These posts hold the two cage plates of a small quadcopter 32 mm apart. There are 24 in each aircraft, so 7,200 a year.

Measure from the lower plate's top face. The lower plate is 2 mm thick and the upper 2.5 mm, both with 3.2 mm clearance holes. An M3 x 8 button screw comes through each. On four posts the upper screw is an M3 x 12 through a further 3 mm of bush.

Twelve posts stand in soft feet with a 4.8 mm bore, which should grip by 0.2 mm. Two carry a camera holder whose ribs leave a 4.9 mm circle. In a bad landing one post may take 280 N, applied 7 mm off its axis. Screws are undone for repairs.

The foot's bore settles the diameter: 5 mm gives the 0.2 mm grip, and also 0.1 mm in the camera holder. The length is the gap itself, 32 mm.

I turn the posts from 6061-T6 bar and anodise them. At the threads the ring of metal is π/4 x (5² - 3²) = 12.6 mm², so 280 N gives 22 MPa. The 7 mm offset adds at most 280 x 7 / 10.7 = 183 MPa; the sum stays below yield, about 275 MPa.

Each end is drilled 10.5 mm deep and threaded for 8 mm. The longest reach is 12 - 3 - 2.5 = 6.5 mm, so no screw bottoms before it clamps. Drilling from both ends keeps each hole to about four diameters, where a through hole would be nearly thirteen, and it leaves the middle solid. Both ends are alike, so a post cannot go in upside down. The outer edges are broken 0.3 mm, which also helps them into the feet.

The model, in CadQuery:

```python
"""Post."""

import cadquery as cq

GAP = 32
POST_D, POST_THREAD, POST_DRILL, TAP_DRILL_M3, EDGE_BREAK = 5, 8, 10.5, 2.5, 0.3


def turned(points):
    """Revolve a half section (radius, z) about Z."""
    return cq.Workplane("XZ").polyline(points).close().revolve(360, (0, 0, 0), (0, 1, 0))


r, c, point = POST_D / 2, EDGE_BREAK, 0.3 * TAP_DRILL_M3
hole = [(0, POST_DRILL + point), (TAP_DRILL_M3 / 2, POST_DRILL), (TAP_DRILL_M3 / 2, POST_THREAD), (1.5, POST_THREAD), (1.5, 0), (r - c, 0), (r, c)]
post = turned(hole + [(x, GAP - z) for x, z in reversed(hole)])

result = post
```
